Inside a permanent-magnet rotor, something must centre the laminated core (bore 36 mm, 80 mm long) on a 30 h5 steel shaft without leading the magnets' flux into that shaft. Two end plates sit against the core's ends, each locked by a key 8 mm wide that runs 4.6 mm in under the core and stands above the shaft; the two keys lie in line. The core is bonded on and baked, speed is 2,000 rpm, and the yearly need is 20,000.

Flux has to be stopped, so the sleeve is stainless 304, which is non-magnetic, with a 3 mm wall. It starts as tube, because solid bar would lose most of its metal. Bore and outside are turned in one holding and so run true to each other.

The bore is 29.96 mm, for a shrink fit of 0.04 on the shaft. Warmed by 150 K it opens by 0.077 and slips on. The outside is 35.94 mm; shrinking on swells it by about half of the 0.06 play, and the rest is room for adhesive. A 0.4 mm taper at one end leads the core on.

At 79.6 mm it is 0.4 shorter than the core, so the second plate to go on closes on the core and not on the sleeve. A notch 8.5 mm wide at each end clears the key by 0.25 mm on every side.

The model, in OpenSCAD:

```openscad
// Rotor sleeve. Non-magnetic and shrunk on the shaft, it centres the core that is bonded to it; a notch at each end takes the plate's key.

$fn = 96;

Z_STACK = 73;
SHEET = 0.5;  // with its varnish; sheets are added or left out by measure, and the core is baked between stops to 80 +-0.1
SHEETS = 160;
STACK = SHEET * SHEETS;
Z_REAR = Z_STACK + STACK;
CORE_D = 30;
KEY_W = 8;
ROTOR_BORE = 36;
SLEEVE_PLAY = 0.06;  // shrinking on takes up half of the play
SLEEVE_L = STACK - 0.4;
SLEEVE_NOTCH_PLAY = 0.5;
PLATE_T = 4.76;
PLATE_GRIP = 0.04;
PLATE_KEY_L = 14;

Z_COLLAR = Z_STACK - PLATE_T;
Z_PLATE_KEYS = [Z_COLLAR + PLATE_T / 2, Z_REAR + PLATE_T / 2];
SLEEVE_BORE_R = (CORE_D - PLATE_GRIP) / 2;
SLEEVE_R = (ROTOR_BORE - SLEEVE_PLAY) / 2;
SLEEVE_INSIDE = [[SLEEVE_BORE_R, SLEEVE_L], [SLEEVE_BORE_R, 0.5], [SLEEVE_BORE_R + 0.5, 0]];
SLEEVE_OUTSIDE = [[SLEEVE_R, 0], [SLEEVE_R, SLEEVE_L - 1], [SLEEVE_R - 0.4, SLEEVE_L]];
SLEEVE_NOTCH_W = KEY_W + SLEEVE_NOTCH_PLAY;
SLEEVE_NOTCH_L = PLATE_KEY_L + SLEEVE_NOTCH_PLAY;

// A slot along y, centred, by its overall length and width.
module slot(length, width) {
    hull()
        for (side = [-1, 1])
            translate([0, side * (length - width) / 2])
                circle(d = width);
}

module sleeve() {
    difference() {
        rotate_extrude()
            polygon(concat(SLEEVE_OUTSIDE, SLEEVE_INSIDE));
        for (z = Z_PLATE_KEYS)
            translate([0, 0, z - Z_STACK])
                rotate([-90, 0, 0])
                    linear_extrude(ROTOR_BORE)
                        slot(SLEEVE_NOTCH_L, SLEEVE_NOTCH_W);
    }
}

sleeve();
```
